This is the front plate of a scanner's height slide, 40 a year, to which probe holder and amplifier are fixed at heights that users may want to change. It sits on two upright runners; from the middle between them, M6 threads lie 50 each side at 30 up and down, and two 5 mm pins stand 6 mm out of the right runner, as seen from the front, 50 to the side at 42 up and down; the lower one is round, the upper one a diamond pin relieved toward it. The probe holder hangs from M5 screws 50 each side at 128 down, the amplifier's bracket from M5 screws 25 each side at 48 up. Slide and payload together weigh 5 kg and act up to 69 mm ahead. Free room is 150 wide, from 160 down to 70 up.

Heights that can change mean upright T-slots, and both sets of M5 screws lie on a 25 mm pitch. I saw a stocked slotted section, 125 mm wide and 15 mm thick with five slots, to 200 mm. It reaches from 143 mm below the runners' middle to 57 mm above.

Below the lower M6 screws the plate overhangs 98 mm to the probe holder. The load puts 49 N x 69 mm = 3.4 N m on it. With the slots upright the whole section resists, and the plate bends about 0.01 mm there.

The runner screws lie in the outer slots, with counterbores that let their heads down onto the 6.5 mm floor, below the front face. The two pin holes go through the same floor at 5.02 mm, so the plate slips on and returns to its place.

The model, in CadQuery:

```python
"""Z plate. The origin is the middle between the runners, on the plate's back; X points up, Y to the left as seen from the front, Z to the front."""

import cadquery as cq

CLEAR = {3: 3.4, 4: 4.5, 5: 5.5, 6: 6.6, 8: 9}
COUNTERBORE = {3: 6.5, 4: 8, 5: 10, 6: 11}
DOWEL_D = 5
SLIP = 0.02

NARROW = dict(shafts=50, fixings=30, pins=42)
Z_UNIT = dict(origin_z=235, at=162)
SLOTS = dict(pitch=25, t=15, mouth=8, lip=3, room=14, floor=6.5)  # T-slots for M5 slot nuts
Z_PLATE = dict(length=200, w=125, slots=5, low=254)


def runner_pins(k):
    """Both stand in one runner; the other runner is only screwed to the plate."""
    return [(x, -k["shafts"]) for x in (-k["pins"], k["pins"])]


def slotted_section(plate):
    s, w = SLOTS, plate["w"]
    corners = [(-w / 2, s["t"]), (-w / 2, 0), (w / 2, 0), (w / 2, s["t"])]
    side = [
        (s["mouth"] / 2, s["t"]),
        (s["mouth"] / 2, s["t"] - s["lip"]),
        (s["room"] / 2, s["t"] - s["lip"]),
        (s["room"] / 2, s["floor"]),
    ]
    for k in range(plate["slots"]):
        middle = ((plate["slots"] - 1) / 2 - k) * s["pitch"]
        corners += [(middle + a, b) for a, b in side] + [(middle - a, b) for a, b in side[::-1]]
    return corners


Z_PLATE_U = Z_PLATE["low"] - Z_UNIT["origin_z"] - Z_UNIT["at"]

plate = (
    cq.Workplane("YZ", origin=(Z_PLATE_U, 0, 0))
    .polyline(slotted_section(Z_PLATE))
    .close()
    .extrude(Z_PLATE["length"])
)
plate = (
    plate.copyWorkplane(cq.Workplane("XY", origin=(0, 0, SLOTS["t"])))
    .rarray(2 * NARROW["fixings"], 2 * NARROW["shafts"], 2, 2)
    .cboreHole(CLEAR[6], COUNTERBORE[6], SLOTS["t"] - SLOTS["floor"])
)
plate = (
    plate.copyWorkplane(cq.Workplane("XY", origin=(0, 0, SLOTS["floor"])))
    .pushPoints(runner_pins(NARROW))
    .hole(DOWEL_D + SLIP)
)

result = plate
```
